A gripper finger is screwed to this sliding jaw, which a sloping hook moves 6 mm outward and back. Measured from the gripper's axis and the jaw's sole, closed: the housing's T-slot is 10 mm wide at the neck and 18.5 by 9 mm at the foot, runs from a half-round inner end of the foot, centred at radius 12, out to radius 35, and has a cover from 12.5 mm up, inside radius 9.7. The hook leans inward at 35 degrees from vertical, its back meeting the sole's plane at radius 16.4; its wings are 7.8 mm wide and 2.88 mm thick on a 2.8 mm web, and reach 3.6 mm above the sole. It pulls with 631 N square to its slope (1,893 N if one jaw stalls), and enters from above while the jaw stands 9 mm out. The finger sits at 17.5 mm, with M5 screws at radii 16 and 30 and a 4 mm key between. Greased, some dust, 60 cycles a minute; 3,000 a year.

Guides and recess slide under load, so I choose 16MnCr5, milled from flat bar, case-hardened below the pads and ground on its guides. Neck and foot height are 0.04 mm under the slot. The foot is 17.7 mm wide and stays clear at the sides.

The T-recess is 8.2 mm wide and 3 mm deep, behind a 4.2 mm throat. Its lips are 2.5 mm thick. When closed, only 4.4 mm of their length is loaded, and each takes half the pull at an arm of 1.35 mm: 316 × 1.35 / (4.4 × 2.5² / 6) = 93 MPa, or 279 MPa if this jaw stalls alone. The recess's corners have 0.5 mm radii against cracks in hardening.

A ramp at the top of the recess and a flared throat lead the hook in. The nose is cut down to 12.2 mm and passes 0.3 mm under the cover. The finger threads are 10 mm deep; the inner one's drilling stops 1.4 mm short of the recess.

CAD program (build123d, mm):

```python
"""Jaw."""

from math import cos, radians, sin, tan
from build123d import *

SLOPE = 35  # of the hooks, from the axis
PLAY = 0.04  # between the jaw's ground faces and their guides
BREAK = 0.3  # broken edges
LEAD_ANGLE = 30  # at which the ramp falls away towards its sides
DRILL_POINT = 140
M5 = (5, 0.8, 4.2)
TAP_ROOM = 1.75  # pitches of drilled hole under a blind thread
BODY_H = 52
NECK_W = 10
FOOT_W = 18.5
FOOT_H = 9
SOLE_Z = 37.5
FOOT_END_R = 12  # centre of the T-slot's round inner end
COVER_T = 2
COVER_Z = BODY_H - COVER_T
JAW_IN, JAW_OUT, JAW_H = 11, 35, 17.5
ROOM = 0.3  # between faces that pass and don't touch
JAW_NECK_W, JAW_FOOT_W, JAW_FOOT_H = NECK_W - PLAY, 17.7, FOOT_H - PLAY
JAW_MID = (JAW_IN + JAW_OUT) / 2
KEY_W, KEY_DEPTH = 4, 2  # cross slot, 4 H9, for the finger's key
FINGER_PITCH, FINGER_SINK_D = 14, 6.2  # two M5 holes
FINGER_THREAD = 10
FINGER_HOLES = [JAW_MID - FINGER_PITCH / 2, JAW_MID + FINGER_PITCH / 2]
FOOT_CHAMFER, END_CHAMFER, ROOT_FILLET = 0.7, 0.4, 0.5
NOSE_R, NOSE_TAPER = 6, 2.5
NOSE_H = COVER_Z - ROOM - SOLE_Z  # the nose slides under the cover
HOOK_R = 16.5  # where the floor of the sloping recess meets the sole
HOOK_W, THROAT_W, HOOK_T, LIP_T = 7.8, 4.2, 3, 2.5
HOOK_SIDE_ROOM = 0.2
HOOK_FILLET = 0.5  # in the roots of hook and recess; the wings' edges are chamfered as much, to clear it
RECESS_W = HOOK_W + 2 * HOOK_SIDE_ROOM
RECESS_L, RAMP_DEPTH, RAMP_W = 13.3, 2.4, 9.2  # a ramp square to the slope ends the recess, and falls away outside this width
FLARE, FLARE_L = 0.5, 1  # of the throat between the lips


def lead(length):
    """How far the ramp falls away over that width."""
    return length * tan(radians(LEAD_ANGLE))


def point(d):
    """The length of a drill's point."""
    return d / 2 / tan(radians(DRILL_POINT / 2))


def drilled(thread, depth):
    """How deep the tap drill's full diameter goes for a blind thread."""
    return depth + TAP_ROOM * thread[1]


def turned(outline):
    """A solid of revolution about z from an outline of (radius, z)."""
    with BuildPart() as part:
        with BuildSketch(Plane.XZ):
            Polygon(*outline, align=None)
        revolve(axis=Axis.Z)
    return part.part


def tapped_hole(thread, depth, sink_d):
    """A countersunk blind thread from z = 0 down."""
    r, core, end = thread[0] / 2, thread[2] / 2, drilled(thread, depth)
    return turned([(0, 0), (0, -end - point(thread[2])), (core, -end), (core, -depth), (r, -depth), (r, r - sink_d / 2), (sink_d / 2, 0)])


def slope_plane(z):
    """Square to a hook's slope: y = 0 is the floor of the jaw's recess, whose sole lies at z."""
    return Plane(origin=(HOOK_R, 0, z), x_dir=(0, -1, 0), z_dir=(-sin(radians(SLOPE)), 0, cos(radians(SLOPE))))


def floor_plane():
    """On the floor of the jaw's recess: x runs up the slope from the sole, and z points out through the throat."""
    slope = slope_plane(0)
    return Plane(origin=slope.origin, x_dir=slope.z_dir, z_dir=-slope.y_dir)


def jaw_section():
    """(y, z) round one half of the jaw's T section, from the sole up."""
    foot, neck, c = JAW_FOOT_W / 2, JAW_NECK_W / 2, FOOT_CHAMFER
    return [(foot - c, 0), (foot, c), (foot, JAW_FOOT_H - c), (foot - c, JAW_FOOT_H), (neck, JAW_FOOT_H), (neck, JAW_H - BREAK), (neck - BREAK, JAW_H)]


def ramp_outline():
    """(x, y) of the nose's ramp, from one side of the foot to the other, on the floor's plane."""
    half = [(RECESS_L - lead((FOOT_W - RAMP_W) / 2), FOOT_W / 2), (RECESS_L, RAMP_W / 2)]
    return half + [(x, -y) for x, y in reversed(half)]


half = jaw_section()
with BuildPart() as jaw:
    with BuildSketch(Plane.YZ.offset(NOSE_R)) as section:
        Polygon(*half, *[(-y, z) for y, z in reversed(half)], align=None)
        fillet([v for v in section.vertices() if abs(v.X) < NECK_W / 2 and v.Y < FOOT_H], ROOT_FILLET)
    extrude(amount=JAW_OUT - NOSE_R)
    chamfer(jaw.faces().sort_by(Axis.X)[-1].edges(), END_CHAMFER)

    # The step down to the nose and the cross slot leave two pads, with their edges broken
    with BuildSketch(Plane.XZ):
        Polygon((NOSE_R, NOSE_H), (JAW_IN, NOSE_H), (JAW_IN, JAW_H - BREAK), (JAW_IN + BREAK, JAW_H), (NOSE_R, JAW_H), align=None)
        with Locations((JAW_MID, JAW_H)):
            Rectangle(KEY_W, KEY_DEPTH, align=(Align.CENTER, Align.MAX))
            Trapezoid(KEY_W + 2 * BREAK, BREAK, 45, rotation=180, align=(Align.CENTER, Align.MIN))
    extrude(amount=NECK_W, both=True, mode=Mode.SUBTRACT)
    with BuildSketch(Plane.XY.offset(NOSE_H)):
        with Locations((JAW_IN, JAW_NECK_W / 2), (JAW_IN, -JAW_NECK_W / 2)):
            RegularPolygon(BREAK, 4)
    extrude(amount=JAW_H - NOSE_H, mode=Mode.SUBTRACT)
    with Locations(*[(x, 0, JAW_H) for x in FINGER_HOLES]):
        add(tapped_hole(M5, FINGER_THREAD, FINGER_SINK_D), mode=Mode.SUBTRACT)

    # The foot tapers into the round end of its slot
    with BuildSketch():
        Polygon((NOSE_R, JAW_FOOT_W / 2 - NOSE_TAPER), (FOOT_END_R, JAW_FOOT_W / 2), (NOSE_R, JAW_FOOT_W / 2), align=None)
        mirror(about=Plane.XZ)
    extrude(amount=JAW_FOOT_H, mode=Mode.SUBTRACT)

    # Sloping face with the T-recess for the hook
    with BuildSketch(slope_plane(0)):
        RectangleRounded(RECESS_W, HOOK_T, HOOK_FILLET, align=(Align.CENTER, Align.MAX))
        Rectangle(THROAT_W, HOOK_T + LIP_T, align=(Align.CENTER, Align.MAX))
        with Locations((0, -HOOK_T - LIP_T)):
            Rectangle(FOOT_W, FOOT_H, align=(Align.CENTER, Align.MAX))
    extrude(amount=JAW_H, both=True, mode=Mode.SUBTRACT)

    # The ramp leads the hook into the recess, and neck and shoulders into the T-slot
    with BuildSketch(floor_plane().offset(-RAMP_DEPTH)):
        Polygon(*ramp_outline(), (JAW_H, -FOOT_W / 2), (JAW_H, FOOT_W / 2), align=None)
    extrude(amount=RAMP_DEPTH + HOOK_T + LIP_T, mode=Mode.SUBTRACT)

    # The throat flares for the hook's web
    with BuildSketch(floor_plane().offset(HOOK_T)):
        Polygon((RECESS_L - FLARE_L, THROAT_W / 2), (RECESS_L, THROAT_W / 2), (RECESS_L, THROAT_W / 2 + FLARE), align=None)
        mirror(about=Plane.XZ)
    extrude(amount=LIP_T, mode=Mode.SUBTRACT)

result = jaw.part
```
